- Houses the compression spring that helps a robot's shoulder, and swings on two pins as the arm moves.
- Datum: the swing axis; plus is toward the arm.
- Pins: 25 mm, one from each side, in flanged bushes 28 mm outside and 16 mm long. The cheeks that hold them are 180 mm apart, and a 35 mm shoulder on each pin stands 3 mm proud of its cheek, which leaves 174 mm.
- Spring: 124 mm outside, 96 mm inside. It presses toward plus with up to 5.2 kN, on a seat at +217.
- A 25 mm rod leaves at the plus end through a pressed guide bush, 32 mm outside, whose flange sits at +235 and whose shank reaches back to +163.
- Piston, 122 mm across, and rod end come back to -142.
- A light lid closes the minus end, with a 136 mm spigot 14 mm long.
- Air must get in and out.
- 300 a year.

The spring always presses toward the arm, so that end is closed in one piece with the walls and the lid at the other end carries nothing while the rod holds the piston. Two M6 set screws are enough to hold the lid.

They are not there to stop the piston. The spring presses on it with over 2 kN even when the arm is unpinned, and whoever then unscrews the rod's eye without a press can have piston and lid thrown at him. With the lid off, the nut that holds the piston on the rod is as dangerous. Nothing in the can's shape shows this, so it bears a label of 100 x 50 mm, which says that the spring is under load and that eye and nut come off only in a press. The label is of polyester with a thick adhesive for cast surfaces, and is stuck on after painting. It lies lengthwise from +85 to +185 on the side with the air slots, which faces up, and just beside the parting seam, so that it lies flat on the can.

A sand casting in ductile iron gives the end wall, the trunnion bosses and the guide's boss together. One core forms the inside. The can is cast on its side and turned at both ends.

The bore is 130 mm, which leaves the spring 3 mm all round, and the outside is 152 mm. The end wall is 13 to 14 mm thick behind the spring, and 18 mm only at the guide's boss. The guide's boss runs back inside the spring to +160, so a long guide costs no length.

The bosses are 170 mm across their faces. With the bushes' flanges, 1.8 mm each, they take 173.6 of the 174 mm between the pins' shoulders. Their seats are 15 mm deep and stop 5 mm short of the spring's room. Two milled slots let the air through.

The model, in CadQuery:

```python
"""Balancer can."""

import cadquery as cq

DRAFT = 1.5  # of the castings
CAN_D, CAN_BORE, CAN_REAR, CAN_FRONT, SPRING_SEAT, CAN_BOSS, GUIDE_FROM = 152, 130, -146, 235, 217, 85, 160
LID_SPIGOT = 136


def corners(*points):
    """A polygon, anticlockwise, with corners (x, y) or (x, y, radius)."""
    outline = cq.Sketch().polygon([p[:2] for p in points + points[:1]])
    for p in points:
        if len(p) == 3:
            corner = cq.selectors.NearestToPointSelector((p[0], p[1], 0))
            outline = outline.reset().vertices(corner).fillet(p[2])
    return outline.reset()


skin = (
    cq.Workplane("XZ")
    .placeSketch(corners((0, CAN_REAR), (CAN_D / 2, CAN_REAR), (CAN_D / 2, CAN_FRONT - 6, 12),
                         (30, CAN_FRONT - 3), (28.2, CAN_FRONT), (0, CAN_FRONT)))
    .revolve(360, (0, 0, 0), (0, 1, 0))
)
trunnions = cq.Workplane("YZ").circle(29).extrude(CAN_BOSS, both=True, taper=DRAFT)
seam = (  # parting seam
    cq.Workplane("YZ", origin=(0, 0, (CAN_FRONT + CAN_REAR) / 2 - 9))
    .placeSketch(cq.Sketch().rect(CAN_D + 2, CAN_FRONT - CAN_REAR - 26).vertices().fillet(4).reset())
    .extrude(1.5, both=True, taper=DRAFT)
)

core = (
    cq.Workplane("XZ")
    .placeSketch(corners((0, CAN_REAR), (CAN_BORE / 2, CAN_REAR), (CAN_BORE / 2, SPRING_SEAT, 3),
                         (28, SPRING_SEAT, 4), (26, GUIDE_FROM, 3), (0, GUIDE_FROM)))
    .revolve(360, (0, 0, 0), (0, 1, 0))
)

can = skin.union(trunnions).union(seam).cut(core)

# for the lid and the guide bush
can = can.faces("<Z").workplane(origin=(0, 0, 0)).cskHole(LID_SPIGOT, LID_SPIGOT + 1, 90, 15)
can = can.faces(">Z").workplane(origin=(0, 0, 0)).cskHole(32, 33, 90, CAN_FRONT - GUIDE_FROM)

# trunnion seats, set screws (M6) and vents
for end in ("<X", ">X"):
    can = can.faces(end).workplane(origin=(0, 0, 0)).cskHole(28, 29, 90, 15)
screws = cq.Workplane("YZ", origin=(0, 0, CAN_REAR + 7)).circle(6 / 2).extrude(CAN_D / 2, both=True)
vents = (
    cq.Workplane("XZ", origin=(0, -CAN_D / 2, 50))
    .pushPoints([(-30, 0), (30, 0)])
    .slot2D(30, 10)
    .extrude(-32)
)
can = can.cut(screws).cut(vents)

# After painting, the warning label of 100 x 50 goes on the vents' side, from z = 85 to 185, beside the parting seam
result = can
```
